A hand-cranked M16 × 2 screw in the cradle's base moves the breaker in and out. The nut on that screw swings a cross shaft through two forks. One nut per cradle, 3,000 a year.

Datum: the screw's axis, 16 mm above the base.

- Transmit 6 kN along the screw, shared by the two forks, as the breaker's blades enter their contacts.
- Drive forks 6 mm thick, with slots 10.2 mm wide, centred 17.5 mm to each side of the axis. They swing 35° each way, so the drive must pivot at axis height.
- Travel 31.1 mm between two stops on the screw that are 63.1 mm apart.
- Not turn with the screw, at about 10 N m; the base is flat and greased.
- Pass under the cross shaft, whose underside is 13 mm above the axis.
- Carry an M3 position rod that points forward, 11 mm to one side and 7 mm above the axis.

The nut slides on a steel screw under load, so it is phosphor bronze, which runs on steel without seizing. At 3,000 a year it is milled from flat bar and tapped, with no casting tool.

Length comes from the stops: 63.1 − 31.1 = 32 mm. That gives 16 turns of thread with about 800 mm² of flank, so 6 kN presses with 7.5 MPa.

A 10 mm trunnion, 7 mm long, stands on each side at the height of the screw's axis, so the forks' pull doesn't tilt the nut lengthways. Each takes about 3 kN, 3.5 mm from its root: 3000 × 3.5 / 98 mm³ is 107 MPa.

The body is 28 mm wide and runs 0.1 mm above the base. If the screw tries to turn it, its flat underside meets the base at once. Its top is 12.1 mm above the axis and clears the cross shaft by 0.9 mm. The M3 hole sits in a top corner, with 3.5 mm of metal to the main thread.

CAD program (build123d, mm):

```python
"""Racking nut. Slides on the base, which keeps it from turning.

z runs up from the underside of the 3 mm base, so the screw's axis lies at z = 19; y points forward from the nut's middle.
"""

from contextlib import contextmanager
from build123d import *

def row(count, pitch, middle=0):
    return [middle + pitch * (k - (count - 1) / 2) for k in range(count)]


def about(centre, wide, high):
    return centre[0] - wide / 2, centre[0] + wide / 2, centre[1] - high / 2, centre[1] + high / 2


FREE = 0.1
PIN_D = 10
POLE_PITCH = 115
POLES = row(4, POLE_PITCH)
MECH_X = POLES[1]
BASE_T = 3
SCREW_D = 16
SCREW_Z = 19
NUT_W, NUT_L, NUT_H, NUT_PIN_L = 28, 32, 28, 7
INDICATOR, INDICATOR_THREAD = (MECH_X + 11, 26), 6
ADD = Mode.ADD
CUT = Mode.SUBTRACT
PLANES = {"x": Plane.YZ, "y": Plane.XZ, "z": Plane.XY}


def panel(*boxes, r=0, mode=ADD):
    for u0, u1, v0, v1 in boxes:
        with Locations(((u0 + u1) / 2, (v0 + v1) / 2)):
            if r:
                RectangleRounded(abs(u1 - u0), abs(v1 - v0), r, mode=mode)
            else:
                Rectangle(abs(u1 - u0), abs(v1 - v0), mode=mode)


def discs(d, *centres, mode=ADD):
    with Locations(*centres):
        Circle(d / 2, mode=mode)


@contextmanager
def extruded(axis, start, end, draft=0, mode=ADD, nose=0):
    """Extrudes the sketch drawn inside it along an axis; with draft it narrows toward the end, whose edges the nose radius rounds."""
    with BuildSketch() as profile:
        yield
    normal = -1 if axis == "y" else 1
    solids = extrude(profile.sketch, abs(end - start), dir=(0, 0, 1), taper=draft, mode=Mode.PRIVATE).solids()
    if nose:
        solids = [solid.fillet(nose, solid.edges().group_by(Axis.Z)[-1]) for solid in solids]
    form = Compound(solids)
    add(PLANES[axis].offset(normal * start) * (form if normal * (end - start) > 0 else form.mirror(Plane.XY)), mode=mode)


def pad(axis, start, end, *boxes, r=0, draft=0, mode=ADD, nose=0):
    with extruded(axis, start, end, draft, mode, nose):
        panel(*boxes, r=r)


def bosses(axis, start, end, d, *centres, draft=0, mode=ADD):
    with extruded(axis, start, end, draft, mode):
        discs(d, *centres or [(0, 0)])


def bores(axis, start, end, d, *centres, draft=0):
    bosses(axis, start, end, d, *centres, draft=draft, mode=CUT)


with BuildPart() as nut:
    pad("z", BASE_T + FREE, BASE_T + FREE + NUT_H, about((0, 0), NUT_W, NUT_L))
    bosses("x", -NUT_W / 2 - NUT_PIN_L, NUT_W / 2 + NUT_PIN_L, PIN_D, (0, SCREW_Z))
    bores("y", -NUT_L, NUT_L, SCREW_D, (0, SCREW_Z))
    bores("y", NUT_L / 2, NUT_L / 2 - INDICATOR_THREAD - 3, 3, (INDICATOR[0] - MECH_X, INDICATOR[1]))

result = nut.part
```
